The dock for a slide-on 18 V tool pack (0.38 kg) in a mower's battery bay. Sizes in mm: x forward from the drive axle, y from the centre line, z from the bay's floor.

- The pack drops in, then slides 24 forward. Home, it spans x -35 to 77, y ±37, with its base at z 8.6.
- Its foot has flanges from x 30 to 52, out to y ±24.2, top at z 5.9. Above them the neck is ±20.2 wide.
- Its latch tooth, 16 wide, faces back at x -23.9, tip at z 0.6.
- Three brass blades, 1 thick, enter it at y -12, 0 and 12, from x 48. Their 6.3 tabs go down through a gasketed window, 7.6 x 28, at x 68.
- Bosses in the floor: (-29, ±32) and (68, ±32).
- The pack must stay in when the mower is turned over.
- 5.1 A peak, damp; self-extinguishing near live metal.
- 60,000 a year.

Thin rails, a latch edge and live blades in one piece call for a stiff, self-extinguishing plastic: PA6-GF30 in a V0 grade, moulded round the three blades. That fixes their spacing without any assembly.

The base is 2 mm thick and held by four 2.9 mm screws. Two rails, 2.5 mm thick, fill the space between the pack's flanges and its base with 0.2 mm of play below them. Turned over, the pack hangs on them with 0.38 x 9.81 = 3.7 N. Its middle, at x 21, lies behind the rails, so it also pries: it bears on the front end of their walls at x 54 and pulls where the ramps end at x 32, with 3.7 x (54 - 21) / (54 - 32) = 5.6 N. That is only 2.8 N on each rail. Each rail has a ramp at its mouth to guide the flanges in.

A large window in the base lets the pack's latch drop. Its rear edge is raised to z 2.8, so the tooth catches 2.2 mm deep. The mould's core rises through the same window to form the undersides of the rails, which saves slides; the rails' sides lean 3 degrees for that. Walls that only narrowed upward, by 1 degree, would catch the core below the rails by 0.07 mm on each side. So up to the rails' undersides their inner faces lean the other way, from y 24.5 under the rail to 24.6 at the base's underside, and the window's edge with them. They do so over the walls' whole length: the flanges have 0.3 mm at each side and meet no step as they slide. Blocks 5 mm wide hold the blades, and a cross rib at their front end keeps the base flat on the gasket.

The part in build123d (millimetres):

```python
"""Battery holder. Here z is measured from the lawn: the bay's floor lies at BAY_Z, 126."""

import math
from build123d import *

WALL = 2.5
RIB_COVE = 0.8
DRAFT, SHUT = 1, 3  # the second on edges past which the halves of a mould shut on each other
STRIP_TAIL = 6.3
PACK_X = (-35, 77)
PACK_Y = 37
PACK_Z = (128.6, 134.6, 174)
BAY_Z = 126
RAIL_X, RAIL_Y, TERMINAL_X, TERMINAL_Y, TERMINAL_T = (30, 52), 24.4, (48, 61, 75), (-12, 0, 12), 1
LATCH_X = -24
LATCH_W = 16
LEDGE_Z = 128.8
TAB_X = TERMINAL_X[1] + 7
RAIL_SCREWS = [(x, y) for x in (-29, TAB_X) for y in (-32, 32)]
SMALL = (2.9, 5.5, 2.41, 2.3, 3.3, 6)


def tan(degrees):
    return math.tan(math.radians(degrees))


def rectangle(x0, x1, y0, y1, r=0):
    return [(x0, y0, r), (x1, y0, r), (x1, y1, r), (x0, y1, r)]


SIDE = Plane(origin=(0, 0, 0), x_dir=(1, 0, 0), z_dir=(0, -1, 0))  # outlines in x and z; heights run to the right side


def outline(corners, inset=0.0, z=0.0):
    """A closed wire of lines and corner arcs, moved inward by inset."""
    spots = [Vector(c[0], c[1], z) for c in corners]
    hand = math.copysign(1, sum(a.cross(b).Z for a, b in zip(spots, spots[1:] + spots[:1])))
    bends = []
    for k, corner in enumerate(corners):
        come, go = (spots[k] - spots[k - 1]).normalized(), (spots[(k + 1) % len(spots)] - spots[k]).normalized()
        turn = math.atan2(come.cross(go).Z, come.dot(go))
        tip = spots[k] + Vector(0, 0, hand).cross(come + go) * (inset / (1 + come.dot(go)))
        if len(corner) > 2 and corner[2]:
            r = max(corner[2] - inset * hand * math.copysign(1, turn), 0.3)
            leg = r * math.tan(abs(turn) / 2)
            bends.append((tip - come * leg, tip + (go - come).normalized() * r * (1 / math.cos(turn / 2) - 1), tip + go * leg))
        else:
            bends.append((tip,))
    edges = []
    for bend, following in zip(bends, bends[1:] + bends[:1]):
        edges += [Edge.make_three_point_arc(*bend)] if len(bend) > 1 else []
        edges.append(Edge.make_line(bend[-1], following[0]))
    return Wire(edges)


def sketch(corners, z=0.0, inset=0.0, on=Plane.XY):
    """An outline as a face to extrude, z above its plane."""
    face = Face(on * outline(corners, inset, z))
    return face if face.normal_at().dot(on.z_dir) > 0 else -face


def prism(corners, z0, z1, draft=0.0, inset=0.0, on=Plane.XY):
    """An outline extruded from z0 to z1, narrowing on its way by the draft angle."""
    if not draft:
        return Solid.extrude(Face(on * outline(corners, inset, z0)), on.z_dir * (z1 - z0))
    return Solid.make_loft([on * outline(corners, inset, z0), on * outline(corners, inset + abs(z1 - z0) * tan(draft), z1)], ruled=True)


def common(first, *others):
    for other in others:
        first = first.intersect(other)
        first = Compound(first.solids()) if len(first.solids()) > 1 else first.solids()[0]
    return first


def roots(piece):
    """The edges where walls and bosses stand on a piece's base plate."""
    return [edge for ring in piece.faces().filter_by(Plane.XY).sort_by(Axis.Z)[1].inner_wires() for edge in ring.edges()]


def terminal_outline():
    (tip, _, end), z, left, right = TERMINAL_X, BAY_Z + 2, TAB_X - STRIP_TAIL / 2, TAB_X + STRIP_TAIL / 2
    return [(tip, z + 0.7), (tip + 2, z), (left, z), (left, BAY_Z - 11, 1), (right, BAY_Z - 11, 1), (right, z),
            (end - 2, z), (end - 2, z + 5, 1), (tip + 2, z + 5), (tip, z + 3.5)]


def terminal_places():
    return [Pos(0, y + TERMINAL_T / 2, 0) * Rot(90, 0, 0) for y in TERMINAL_Y]


def make_battery_terminal():
    with BuildPart() as terminal:
        extrude(sketch(terminal_outline()), TERMINAL_T)
    return terminal.part


def rail_block(side):
    """A rail and the room under it, whose sides lean."""
    return prism(rectangle(*RAIL_X, side * (RAIL_Y - 3.8), side * (RAIL_Y + 1)), PACK_Z[1], BAY_Z - 1, -SHUT, WALL * tan(SHUT))


base, top, blades = BAY_Z + 2, PACK_Z[1], [place * make_battery_terminal() for place in terminal_places()]
with BuildPart() as holder:
    extrude(sketch(rectangle(PACK_X[0], TERMINAL_X[2] + 1, -PACK_Y, PACK_Y, 5), BAY_Z), base - BAY_Z)
    add([prism(rectangle(*TERMINAL_X[1:], y - 2.5, y + 2.5), base, top - 0.4, DRAFT) for y in TERMINAL_Y])
    add(prism(rectangle(TERMINAL_X[2] - 1.8, TERMINAL_X[2], 5 - PACK_Y, PACK_Y - 5), base, top - 0.4, DRAFT))  # keeps the base down on its gasket
    add([prism(rectangle(-12, RAIL_X[1] + 2, side * RAIL_Y, side * (RAIL_Y + WALL)), base, top, DRAFT) for side in (-1, 1)])
    fillet(roots(holder), RIB_COVE)
    extrude(sketch(rectangle(LATCH_X, TERMINAL_X[0] - 1, -RAIL_Y, RAIL_Y, 1), BAY_Z), base + 1 - BAY_Z, mode=Mode.SUBTRACT)  # the pack's latch drops in here
    add(prism([(LATCH_X - 8, base), (LATCH_X, base), (LATCH_X, LEDGE_Z), (LATCH_X - 2, LEDGE_Z)], -LATCH_W / 2 - 1, LATCH_W / 2 + 1, on=SIDE))
    for side in (-1, 1):
        # room for the core under a rail: wall and window's edge lean outward on their way down, so that it draws
        edge, under = RAIL_Y + 0.1, top - WALL
        room = [(RAIL_Y - 6, BAY_Z - 1), (edge + (under - BAY_Z + 1) * tan(DRAFT), BAY_Z - 1), (edge, under), (edge, top + 1), (RAIL_Y - 6, top + 1)]
        add(prism([(side * y, z) for y, z in room], -13, RAIL_X[1] + 3, on=Plane.YZ), mode=Mode.SUBTRACT)
        # a rail with a ramp at its mouth
        rail = [(RAIL_X[0], top), (RAIL_X[0], top - WALL + 0.8), (RAIL_X[0] + 2, top - WALL), (RAIL_X[1], top - WALL), (RAIL_X[1], top)]
        add(common(prism(rail, -30, 30, on=SIDE), rail_block(side)))
    add(blades, mode=Mode.SUBTRACT)
    with Locations(*[(*at, base) for at in RAIL_SCREWS]):
        Hole(SMALL[4] / 2)

result = holder.part
```
